This piece ties a small wind generator's mounting to the customer's frame. Measure from the centre line and from the inner face of the front upright.

Two uprights, each 6 mm thick and 186 mm wide at the foot, stand on it and are joined to it for good. The front one occupies -6 to 0 mm, the rear one 100.8 to 106.8 mm. The frame has M10 bolts in rows at 23 and 123 mm. Its two rails are 140 to 165 mm apart, centred, and vary from frame to frame. Washers are 20 mm across.

The shaft runs 130 mm above the frame. It brings 50 N m about its own axis when braked and 300 N of thrust along it. Stay within 220 mm of width, and between 15 mm ahead of the datum and 160 mm behind it. It lives outdoors in rain. We need 3,000 a year.

The plate must join two uprights to rails whose spacing varies. I laser cut it from 6 mm mild steel S235, which welds readily to the uprights. It is powder coated after welding, against the rain.

It is 195 mm wide and runs from 12 mm ahead of the datum to 137 mm behind it. That leaves 14 mm behind the rear bolt centres, enough for a 20 mm washer.

The weld sets the front edge. Each upright is welded along its front face with a 4 mm fillet, so a lip of only 2 mm ahead of the front one would be 2 mm too short for it. The edge at 12 mm ahead of the datum leaves 6 mm for the weld, makes the plate 149 mm long and stays within the 15 mm allowed.

Four slots, 26 x 11 mm, lie across the shaft at 76 mm from the centre line. An M10 bolt can move 8 mm either way in them, so rails 136 to 168 mm apart fit.

The thrust tips the mounting with 300 N x 130 mm = 39 N m, or 390 N on a bolt row 100 mm from the other. The front row lies 23 mm from its upright, so that bends the plate by at most 9 N m: about 8 MPa over 195 x 6 mm.

The corners are rounded, 3 mm in front and 10 mm behind.

CAD program (CadQuery, mm):

```python
"""Base plate."""

import cadquery as cq

PLATE_T, BASE_W, BASE_L, BASE_LIP = 6, 195, 149, 6  # the lip bears the front upright's 4 mm fillet weld
BASE_FRONT_R, BASE_REAR_R = 3, 10
FIX_W, FIX_L, FIX_X, FIX_YS = 11, 26, 76, (23, 123)  # slots for M10, with room for washer and socket

result = (
    cq.Workplane("XY", origin=(0, -PLATE_T - BASE_LIP, 0))
    .box(BASE_W, BASE_L, PLATE_T, centered=(True, False, False))
    .edges("|Z and <Y")
    .fillet(BASE_FRONT_R)
    .edges("|Z and >Y")
    .fillet(BASE_REAR_R)
    .cut(
        cq.Workplane("XY")
        .pushPoints([(x, y) for x in (-FIX_X, FIX_X) for y in FIX_YS])
        .slot2D(FIX_L, FIX_W)
        .extrude(PLATE_T)
    )
)
```
